Design the top half of the bedside unit's case; the unit weighs 0.4 kg and must survive a 0.75 m fall. Datum: the centre of the seam, z up; the top may reach z = 31.

- Lower shell: 146 x 120 mm at the seam, corners 32. Its lip, 0.9 thick and 2 high, stands 1.1 in from the outside. Four 2.9 x 9.5 thread-forming screws come up at (+/-57, +/-41), through seats that end at z = 10. Round each seat a rim 1 high and 6.3 wide inside takes the end of a post.
- Face: a sheet 132 x 106 x 1.5 with corners of 25, on 0.25 mm of adhesive film, flush with the top. It is moulded, and the scar of its gate is in the middle of its rear edge, at y = 53.
- Control board: 104 x 102 and 1.6 thick, centred, its top at z = 20.8, held from below by six 2.2 x 6.5 screws at x = -44, 0, 44 and y = +/-46.5. Its light mask and the diffuser over it, 100 x 80 and centred at y = 3, reach up to the film.
- Air socket: a plate 40 x 15 in the front wall, centred on the seam. Behind the wall it has a flange 2 mm wider all round, whose back lies 3.8 mm in from the wall's outside.

20,000 a year, wiped daily.

A screwed, wiped case that may fall suits ABS, injection moulded and coloured through. Walls are 2 mm with 2 degrees of draft, and the top edge is rounded to 5 mm.

The top is at z = 28. The face lies in a recess 1.75 mm deep, sheet plus film, with 0.15 mm of play all round, and 0.4 mm more along 18 mm of the rear edge, for the scar of the sheet's gate. Under it is a 2 mm deck, which the film sticks to. A window of 100.8 x 80.8 mm lets the light mask through and leaves a broad ledge for the bond.

Six bosses hang from the deck to the board. They are only 3.45 mm long and the screws go in 4.9 mm, so the pilot holes run on through the deck. Four longer posts come down to z = 10 for the case screws.

A rebate 1 mm in from the outside takes the lower shell's lip with 0.1 mm of play. The socket's half window leans 4 degrees where the mould's steel shuts on steel. Two ribs back the socket plate. The fall is to be tested.

The part in CadQuery (millimetres):

```python
"""Upper shell."""

import math
import cadquery as cq

DRAFT = 1
SHUT_OFF = 4
PIN_TAPER = 0.01
GATE_RELIEF = 0.4
PANEL_GATE_ROOM = 18
SMALL_SCREW, CASE_SCREW = (2.2, 6.5, 4.2, 1.8, 1.75, 4.6), (2.9, 9.5, 5.5, 2.4, 2.3, 6)
CASE_W, CASE_H, CASE_R, HALF_DEPTH, WALL = 146, 120, 32, 28, 2  # depth
UPPER_DRAFT = 2
UPPER_ROUND = 5
LIP_T, LIP_H, LIP_PLAY = 0.9, 2, 0.1
PANEL_INSET, PANEL_T, PANEL_PLAY, FILM_T = 7, 1.5, 0.15, 0.25
POSTS = [(x, y) for x in (-57, 57) for y in (-41, 41)]
POST_TOP = 10
RIB_T = 1.2
MASK_W, MASK_H, MASK_R, MASK_Y, MASK_PLAY = 100, 80, 4, 3, 0.4  # light mask and diffuser, in the deck's window
SPRING_L = 5.2
BOARD_T = 1.6
CONTROL_HOLES = [(x, y) for x in (-44, 0, 44) for y in (-46.5, 46.5)]
CONTROL_Z = HALF_DEPTH - PANEL_T - 2 * FILM_T - SPRING_L - BOARD_T
PLATE_W, PLATE_H, PLATE_R, PLATE_T, PLATE_PROUD, FLANGE, FLANGE_T = 40, 15, 4, 3, 0.4, 2, 1.2
PLATE_RIB_X = 16


def turned(points):
    """A solid of revolution about z from (radius, z) points."""
    return cq.Workplane("XZ").polyline(points).close().revolve(360, (0, 0, 0), (0, 1, 0))


def boss(screw, high):
    """A boss that hangs from z = 0, and the pilot hole for a thread-forming screw."""
    pilot, across = screw[4] / 2, screw[5] / 2
    deep, slope = high - 0.3, math.tan(math.radians(DRAFT))
    return turned([(0, -deep), (pilot - PIN_TAPER * deep, -deep), (pilot, -0.4), (pilot + 0.3, 0), (across, 0), (across + slope * high, -high), (0, -high)])


PANEL_Z = HALF_DEPTH - PANEL_T
FILM_Z = PANEL_Z - FILM_T
DECK_Z, BOARD_TOP = FILM_Z - WALL, CONTROL_Z + BOARD_T


def case_outline(inset=0):
    return cq.Sketch().rect(CASE_W - 2 * inset, CASE_H - 2 * inset).vertices().fillet(CASE_R - inset)


def case_form(inset, deep, taper, edge_round):
    """Half of the case, from the seam up."""
    return (
        cq.Workplane("XY")
        .placeSketch(case_outline(inset))
        .extrude(deep, taper=taper)
        .faces(">Z")
        .edges()
        .fillet(edge_round)
    )


def socket_window():
    """Each shell has half of it. Its sides lean from the seam, because the mould's halves shut on each other there."""
    high = PLATE_H / 2 + 0.1
    half = PLATE_W / 2 + 0.4
    half_top = half - high * math.tan(math.radians(SHUT_OFF))
    return (
        cq.Workplane("XZ", origin=(0, -CASE_H / 2 - PLATE_PROUD - 1, 0))
        .polyline([(-half, 0), (half, 0), (half_top, high), (-half_top, high)])
        .close()
        .extrude(-PLATE_T - 1.5)
        .faces(">Z")
        .edges("|Y")
        .fillet(PLATE_R)
    )


def wall_rib(x, y0, y1, top, foot):
    """A drafted rib across the case, from its foot down to its top."""
    return (
        cq.Workplane("XY", origin=(x, (y0 + y1) / 2, foot))
        .workplane(invert=True)
        .rect(RIB_T + 0.3, abs(y1 - y0))
        .extrude(foot - top, taper=0.6)
    )


def flange_ribs(room, foot):
    """Two ribs that back the socket plate's flange."""
    back = -CASE_H / 2 - PLATE_PROUD + PLATE_T + FLANGE_T + 0.1
    ribs = wall_rib(-PLATE_RIB_X, -CASE_H / 2, back + 2.4, 3, foot).union(
        wall_rib(PLATE_RIB_X, -CASE_H / 2, back + 2.4, 3, foot)
    )
    flange = cq.Workplane("XY", origin=(0, back - 4, 0)).box(PLATE_W, 8, PLATE_H + 2 * FLANGE + 0.4)
    return ribs.cut(flange).intersect(room)


def deck_window():
    return (
        cq.Workplane("XY", origin=(0, MASK_Y, DECK_Z))
        .rect(MASK_W + 2 * MASK_PLAY, MASK_H + 2 * MASK_PLAY)
        .extrude(WALL)
        .edges("|Z")
        .fillet(MASK_R)
    )


def panel_recess():
    """The panel's recess, with room for its gate."""
    y = CASE_H / 2 - PANEL_INSET + PANEL_PLAY
    half = PANEL_GATE_ROOM / 2
    half_top = half - GATE_RELIEF / math.tan(math.radians(20))
    gate = (
        cq.Workplane("XY", origin=(0, y, FILM_Z))
        .polyline([(-half, 0), (half, 0), (half_top, GATE_RELIEF), (-half_top, GATE_RELIEF)])
        .close()
        .extrude(PANEL_T + FILM_T)
    )
    return (
        cq.Workplane("XY", origin=(0, 0, FILM_Z))
        .placeSketch(case_outline(PANEL_INSET - PANEL_PLAY))
        .extrude(PANEL_T + FILM_T)
        .union(gate)
    )


shell = (
    case_form(0, HALF_DEPTH, UPPER_DRAFT, UPPER_ROUND)
    .cut(case_form(WALL, DECK_Z, UPPER_DRAFT, WALL))
    .cut(cq.Workplane("XY").placeSketch(case_outline(WALL - LIP_T - LIP_PLAY)).extrude(LIP_H + 0.2))
    .cut(panel_recess())
    .cut(deck_window())
    .cut(socket_window())
    .union(flange_ribs(case_form(WALL / 2, FILM_Z - 1, UPPER_DRAFT, 3), DECK_Z + 0.5))
)

post = boss(CASE_SCREW, DECK_Z - POST_TOP + 0.2).rotate((0, 0, 0), (1, 0, 0), 180)
for x, y in POSTS:
    shell = shell.union(post.translate((x, y, POST_TOP)))

control_r, control_h = SMALL_SCREW[5] / 2, DECK_Z - BOARD_TOP
control_post = turned([(0, 0), (control_r, 0), (control_r + 0.1, control_h), (0, control_h)])
for x, y in CONTROL_HOLES:
    shell = shell.union(control_post.translate((x, y, BOARD_TOP)))

result = shell.cut(
    cq.Workplane("XY", origin=(0, 0, BOARD_TOP))
    .pushPoints(CONTROL_HOLES)
    .circle(SMALL_SCREW[4] / 2)
    .extrude(FILM_Z - BOARD_TOP)
)
```
